The press ram pushes on this head, which sets the length of the tool below it. Depths count down from the ram's flat face.

- A plunger with an M24 x 1.5 thread ends at 2. The head is turned on it, 0.75 lower to 2.45 higher, to set the length.
- The plunger's end has eight notches, 4.2 mm wide, down to 10.5. An M6 x 16 screw with a 4 mm dog must lock into them from the side at 7.3, its tip then 9.7 from the axis.
- A spring, 48 mm outside and 26.2 mm inside, presses up at 23.4.
- A tubular cover, bore 53 mm and 60 mm outside, hangs from the head with its upper edge at 12.5. It is pressed on.

Oil for the tool is poured into the plunger's hollow end through the head. The spring gives 4.1 to 6.8 kN. The setter uses a spanner. Stay within 66 mm across. Annual quantity 300.

One piece has to take the ram, the thread, the spring and the cover, so I stack them on one axis and turn it from 42CrMo4. The flats and the lock hole are milled. The ram's face is induction-hardened, the cover's register ground, and the whole blackened.

The top is 59 mm across and slopes to a 40 mm face, so the ram presses near the middle. A cup 26 mm wide and 2 mm deep catches the oil. The ring left between them bears 6,800 / 726 = 9.4 MPa.

Below, a 53.1 mm register, 5 mm long, grips the cover by 0.1 mm. A 50 mm boss continues to 23.4 and gives the spring a full seat. It also lengthens the thread to 21.4 mm.

The two flats are 55 mm apart. The lock screw enters through one of them and sits 1.8 mm below it when tight. Drawn clear of the notches it stands 1.2 mm proud, so it comes right out before the spanner goes on.

The model, in OpenSCAD:

```openscad
// Head. z runs up from the cover's upper edge, so the ram's face is at z = 12.5.

$fn = 96;

GUIDE_TOP = 112.5;
CHAMFER = 0.5;
SHANK_D = 24;
SUPPORT_T = 4;
SPRING_FREE = 76;
PRELOAD = 14.4;  // 4.1 to 5.1 kN over the length setting, 6.8 kN at most at full stroke
BOSS_D = 50;  // the spring's seat under the head
HEAD_D = 59;
HEAD_FLATS = 55;
HEAD_Z = 189;  // height of this part's z = 0 in the whole tool, counted as GUIDE_TOP is
HEAD_T = 12.5;
STRIKE_D = 40;
CROWN = 2;
OIL_CUP_D = 26;
OIL_CUP_DEPTH = 2;
REGISTER_L = 5;
REGISTER_GRIP = 0.1;  // the cover's press fit
LOCK_D = 6;
LOCK_Z = 5.2;
COVER_BORE = 53;
SPRING_Z = GUIDE_TOP + SUPPORT_T;
SPRING_L = SPRING_FREE - PRELOAD;
BOSS_L = HEAD_Z - SPRING_Z - SPRING_L;

register = COVER_BORE + REGISTER_GRIP;

// Half section of the turned head, with the shank's bore and the oil cup
module profile() {
    polygon([
        [SHANK_D / 2, -BOSS_L],
        [BOSS_D / 2 - CHAMFER, -BOSS_L],
        [BOSS_D / 2, -BOSS_L + CHAMFER],
        [BOSS_D / 2, -REGISTER_L],
        [register / 2 - CHAMFER, -REGISTER_L],
        [register / 2, -REGISTER_L + CHAMFER],
        [register / 2, 0],
        [HEAD_D / 2 - CHAMFER, 0],
        [HEAD_D / 2, CHAMFER],
        [HEAD_D / 2, HEAD_T - CROWN],
        [STRIKE_D / 2, HEAD_T],
        [OIL_CUP_D / 2, HEAD_T],
        [OIL_CUP_D / 2, HEAD_T - OIL_CUP_DEPTH],
        [SHANK_D / 2, HEAD_T - OIL_CUP_DEPTH]
    ]);
}

module head() {
    difference() {
        intersection() {
            rotate_extrude() profile();
            cube([HEAD_FLATS, 2 * HEAD_D, 2 * HEAD_D], center = true);  // spanner flats
        }
        // lock hole, from the -x flat into the bore
        translate([0, 0, LOCK_Z])
            rotate([0, -90, 0])
                cylinder(d = LOCK_D, h = HEAD_D);
    }
}

head();
```
